Please design the plate that carries the type, serial number, air pressure and voltage of a bench filling machine. It sits on the flat outside of the base, a 2 mm stainless wall. The wall already has four 3.1 mm holes at the corners of a rectangle 88 mm wide and 46 mm high.

Take the middle of that rectangle as datum. The flat is free for 41 mm upwards, where a bend starts, and for 32 mm downwards, where an opening is cut. Nothing is near at the sides. The plate gets splashed and wiped daily, and must stay on for the machine's life. It carries no load. We need 300 a year.

The plate only has to stay readable and stay put, so I use 1 mm 5052 aluminium, laser-cut and anodised against the daily washing. The outline is 98 x 56 mm. That puts each hole centre 5 mm from both edges, leaving 3.4 mm of metal round the hole, and keeps the plate 28 mm from the datum up and down, clear of the bend and the opening.

The four 3.1 mm holes repeat the wall's pattern and take 3 mm rivets, which can't be undone by accident. Plate and wall together are 3 mm thick, so a short rivet grips both. The corners have a 2 mm radius so that they don't catch a cloth.

A blank plate would miss its main purpose. So after anodising, and before the plate is riveted on, the type, serial number, air pressure and voltage are laser-marked in black into the anodised face, where wiping doesn't wear them off. Each plate gets its own serial number in the same pass. Four lines of 4 mm letters, 8 mm apart from line to line, take 28 mm of the 46 mm between the upper and lower holes.

The model, in CadQuery:

```python
"""Rating plate."""

import cadquery as cq

SIDES = (-1, 1)
TAG_L = 98
TAG_H = 56
TAG_T = 1
TAG_INSET = 5
TAG_HOLES = [(a * (TAG_L / 2 - TAG_INSET), b * (TAG_H / 2 - TAG_INSET)) for a in SIDES for b in SIDES]

# Laser-marked on the upper face after anodising: type, serial number, air pressure, voltage
plate = (
    cq.Workplane("XY")
    .rect(TAG_L, TAG_H)
    .extrude(TAG_T)
    .edges("|Z")
    .fillet(2)
    .faces(">Z")
    .workplane(origin=(0, 0, TAG_T))
    .pushPoints(TAG_HOLES)
    .hole(3.1)
)

result = plate
```
